A robot carriage runs toward a parked one at up to 1.6 m/s. This part hangs on the parked carriage and trips the switch that slows the other down.

Datum: x = 0 at the parked carriage's near end, positive away from the approaching one; y = 0 is the target plane.
- Inductive switch, M18, 8 mm range: its face passes at y = −3. It must switch by x = −710 and stay on to x = −110, where the buffers meet.
- Mounting pad: face on y = 0, from x 0 to 190. M10 screws come through at x 25 and 165 and stand out 25 mm.
- The beam's face is at y = 60. A second target 25 mm wide runs 36 mm above, centre to centre.

Knocks during service are likely. 40 a year.

The target has to reach 710 mm past its support and still stay 3 mm from a switch, so stiffness toward the switch decides the section. A bright S235 bar, 25 mm high and 40 mm deep, gives 230×710³/(3×210,000×133,000) = 1 mm under 230 N at x = −710, where the sensing face ends; the ramp's point stands out 69 mm further. It leaves 20 mm to the beam and 11 mm to the target above.

Bright bar is smooth enough for a sensing face as bought, but not straight enough. A flat may bow by 1.5 mm in a metre, which puts the end of the face 4×1.5×0.71² = 3 mm out of line, onto the switch. The shop saws it to length, straightens it to 0.5 mm of bow over its whole length, taps two M10 holes in a jig and paints it. The end is then at most 1.1 mm out of line, and about 2 mm of the gap is left.

The free end is sawn at 30° to the sensing face. If someone bends the bar toward the switch, the switch meets a ramp and pushes the bar aside instead of hitting a square end. The ramp can trip the switch about 9 mm early, which is the safe side. At the other end the bar covers the whole 190 mm pad.

CAD program (FreeCAD, mm):

```python
"""Spare slow cam."""

import math
import FreeCAD as App
import Part
from FreeCAD import Vector

BUFFER_LENGTH = 70
SLOW_AHEAD = 600
CAM_WIDE = 25
SENSOR_PITCH = 36
FAR_SENSORS = [(640, 3218 + k * SENSOR_PITCH) for k in range(2)]  # stop
CAM_BLOCK, CAM_SCREWS, SPARE_CAM_DEEP, CAM_RAMP = (190, 70), (25, 165), 40, 30
CARRIAGE_X = (-380, 680)


def sin(degrees):
    return math.sin(math.radians(degrees))


def cos(degrees):
    return math.cos(math.radians(degrees))


def prism(points, z0, z1):
    wire = Part.makePolygon([Vector(x, y, z0) for x, y in points + points[:1]])
    return Part.Face(wire).extrude(Vector(0, 0, z1 - z0))


ahead = SLOW_AHEAD

tip, ramp = FAR_SENSORS[0][0] - CARRIAGE_X[1] - BUFFER_LENGTH - ahead, SPARE_CAM_DEEP * cos(CAM_RAMP) / sin(CAM_RAMP)
cam = prism([(tip, 0), (CAM_BLOCK[0], 0), (CAM_BLOCK[0], SPARE_CAM_DEEP), (tip - ramp, SPARE_CAM_DEEP)], -CAM_WIDE / 2, CAM_WIDE / 2)
for x in CAM_SCREWS:
    cam = cam.cut(Part.makeCylinder(10 / 2, SPARE_CAM_DEEP, Vector(x, 0, 0), Vector(0, 1, 0)))

result = cam
Part.show(result)
```
